The dustbin of a robot vacuum cleaner carries its own fan and slides out backwards for emptying. Two of these parts, fixed to the body, pass current to pads in the bin's roof. Needed: 200,000 a year.

Datum: centre of the fixing point, a 4.6 mm boss with a 1.7 mm pilot hole; distances run backwards.

- Two ribs, 6.3 mm apart, flank the boss.
- The pad's face lies 5.4 mm below the boss, from 20 to 36 mm behind it.
- The way down is an opening 8 mm wide, from 12 to 35 mm behind.
- The bin arrives from behind, roof level with the pad; its front edge has a short ramp.
- 14.4 V, 0.6 A in use, in dusty air.
- A 1.2 mm lead is soldered on ahead of the boss.

The part must be spring and conductor in one, so it is stamped from 0.4 mm phosphor bronze and nickel plated. At 6 mm wide it fits between the ribs, which stop it turning about its single 2.2 mm screw.

From the boss it runs flat for 7 mm, then falls at 18 degrees through the opening and touches the pad 25 mm behind the screw, well inside the pad's length. The last 6.5 mm turn up at 35 degrees. That lifts the end about 4 mm above the contact point, so the arriving bin slides under it instead of catching it.

The die bends the leaf 5 degrees steeper than it sits, about 1.6 mm at the contact. With a free length of 22.6 mm the rate is 0.9 N/mm, which gives some 1.4 N. The front end has a 1.5 mm eye for the lead.

CAD program (CadQuery, mm):

```python
"""Leaf contact."""

from math import cos, radians, sin
import cadquery as cq

WALL = 2.4
SMALL_CLEAR = 2.5
DECK_Z = 68  # top of the deck that carries the lid
CEILING_Z = DECK_Z - WALL
LEAF_Z = 70.6
LEAF_W = 6
LEAF_T = 0.4
LEAF_TAIL = 8
LEAF_SLOPE = 18
LEAF_TIP = (35, 6.5)  # the upturned end: its angle and length
LEAF_EYE = (1.5, 5.8)  # diameter and place of the hole for its wire
ROOF_Z = CEILING_Z - 0.4


def polar(radius, angle, centre=(0, 0)):
    return centre[0] + radius * cos(radians(angle)), centre[1] + radius * sin(radians(angle))


def strip(thick, wide, start, heading, *moves):
    """Bent strip along x, from its middle line on the YZ plane: a number is a straight, a pair is an angle and an inside radius."""

    def edges(at, heading):
        return polar(thick / 2, heading - 90, at), polar(thick / 2, heading + 90, at)

    at, body = start, None
    for move in moves:
        right, left = edges(at, heading)
        profile = cq.Workplane("YZ", origin=(-wide / 2, 0, 0)).moveTo(*right)
        if isinstance(move, tuple):
            angle, r = move[0], move[1] + thick / 2
            side = 90 if angle > 0 else -90
            centre = polar(r, heading + side, at)
            middle = heading + angle / 2
            mid_right, mid_left = edges(polar(r, middle - side, centre), middle)
            heading += angle
            at = polar(r, heading - side, centre)
            end_right, end_left = edges(at, heading)
            profile = (
                profile.threePointArc(mid_right, end_right)
                .lineTo(*end_left)
                .threePointArc(mid_left, left)
                .close()
            )
        else:
            at = polar(move, heading, at)
            end_right, end_left = edges(at, heading)
            profile = profile.lineTo(*end_right).lineTo(*end_left).lineTo(*left).close()
        piece = profile.extrude(wide)
        body = piece if body is None else body.union(piece)
    return body


def leaf_runs():
    """The straights and bends of a leaf contact from its solder tail to its tip; it is drawn 0.25 into its pad."""
    r, fall = 1.5, LEAF_Z - ROOF_Z + 0.25
    arc = (2 * r + LEAF_T) * (1 - cos(radians(LEAF_SLOPE)))
    return 15, (LEAF_SLOPE, r), round((fall - arc) / sin(radians(LEAF_SLOPE)), 2), (-LEAF_SLOPE - LEAF_TIP[0], r), LEAF_TIP[1]


holes = (
    cq.Workplane("XY")
    .circle(SMALL_CLEAR / 2)
    .moveTo(0, LEAF_EYE[1])
    .circle(LEAF_EYE[0] / 2)
    .extrude(LEAF_T)
)
leaf = strip(LEAF_T, LEAF_W, (LEAF_TAIL, LEAF_T / 2), 180, *leaf_runs()).cut(holes)

result = leaf
```
